A streamlined nose is wanted for the propeller of an electric speed glider that flies at 50 m/s and lands on its belly in grass; the propeller turns at 7,500 rpm. It closes against the front face of a hub, 51 mm across there, which centres it on a raised ring 48.74 mm in diameter and 1.5 mm high; measured forward from that face, a central stem threaded M5 from 22 to 30.5 mm is there to hold it, and a propeller nut, 13 mm across flats, reaches 10.3 mm. It must run true, come off for access to the nut, and is needed six times a year.

At this speed the spinner has to be round and centred, so it is turned from 6061 aluminium and polished. The inside, the register and the thread are cut in one chucking, which keeps them true to each other.

It is its own nut: an M5 thread in the tip engages 6.5 mm of the stem and draws the rim against the hub, so no screw breaks the surface. A bore of 48.8 mm slips over the hub's ring with 0.06 mm of play and does the centring.

The outside is a rounded cone 36 mm long that meets the hub at 51 mm. Inside it is hollowed to a wall of about 0.9 to 1.6 mm, well clear of the propeller nut. Spinning adds little: 2,700 × (785 × 0.0255)² = 1.1 MPa at the rim. The tip round the thread stays solid.

The model, in OpenSCAD:

```openscad
// Spinner cone. A spinner nut: it screws on the central stem and seats on the hub's register.
//
// x runs aft from the cone's tip; the hub's front face is at x = 36.

$fn = 180;

SPINNER = [[0, 0], [1.5, 5.2], [6, 11.2], [13, 17], [21, 21.5], [29, 24.3], [36, 25.5]];  // x, radius
LAST = len(SPINNER) - 1;
HUB_FRONT = SPINNER[LAST][0];
CONE_FLOOR = 12;
CONE_ROOM = [[12, 14.6], [21, 20], [29, 23], [32.5, 24.1]];
REGISTER_D = 48.8;
STEM_D = 5;
CONE_TAP_END = 4.2;
CONE_DRILL_END = 2.8;
CONE_MOUTH = 1.8;
CURVE_STEPS = 16;  // per span of the spinner's curve

// The curve is a cubic spline over the chord lengths, with its end tangents given.
chord = [for (i = [0 : LAST - 1]) norm(SPINNER[i + 1] - SPINNER[i])];
slope = [for (i = [0 : LAST - 1]) (SPINNER[i + 1] - SPINNER[i]) / chord[i]];
chord_sum = chord * [for (c = chord) 1];

function size(v) = abs(v[0]) + abs(v[1]);

// Speed at chord length t on the parabola through the first three points; it sets both end tangents.
function speed(t) =
    size(slope[0] + (slope[1] - slope[0]) * (2 * t - chord[0]) / (chord[0] + chord[1]));

function end_tangent(direction, t) = direction * speed(t) / size(direction);

tip_tangent = end_tangent([0, 1], 0);
hub_tangent = end_tangent([1, 0.11], chord_sum);

// Tangents from point i on, where tangent i = v - c * tangent i+1.
function tangents(i = 0, c = 0, v = tip_tangent) =
    i == LAST - 1 ? [v - c * hub_tangent, hub_tangent] :
    let (
        h = chord[i],
        k = chord[i + 1],
        pivot = 2 * (h + k) - k * c,
        rest = tangents(i + 1, h / pivot,
                        (3 * (k * slope[i] + h * slope[i + 1]) - k * v) / pivot)
    )
    concat([v - c * rest[0]], rest);

function hermite(p, q, u, v, s) =
    p * (1 + 2 * s) * pow(1 - s, 2) + q * s * s * (3 - 2 * s)
    + u * s * pow(1 - s, 2) - v * s * s * (1 - s);

function spinner_curve() =
    let (t = tangents())
    concat(
        [for (i = [0 : LAST - 1], j = [0 : CURVE_STEPS - 1])
            hermite(SPINNER[i], SPINNER[i + 1], t[i] * chord[i], t[i + 1] * chord[i], j / CURVE_STEPS)],
        [SPINNER[LAST]]
    );

// From the mouth to the floor: x, radius.
function cone_inside() = concat(
    [[HUB_FRONT, REGISTER_D / 2], [HUB_FRONT - CONE_MOUTH, REGISTER_D / 2]],
    [for (i = [len(CONE_ROOM) - 1 : -1 : 0]) CONE_ROOM[i]]
);

core = (STEM_D - 0.8) / 2;

module cone() {
    profile = concat(
        spinner_curve(),
        cone_inside(),
        [
            [CONE_FLOOR, STEM_D / 2],
            [CONE_TAP_END, STEM_D / 2],
            [CONE_TAP_END, core],
            [CONE_DRILL_END, core],
            [CONE_DRILL_END - core * tan(31), 0]
        ]
    );
    rotate([0, 90, 0])
        rotate_extrude()
            polygon([for (p = profile) [p[1], p[0]]]);
}

cone();
```
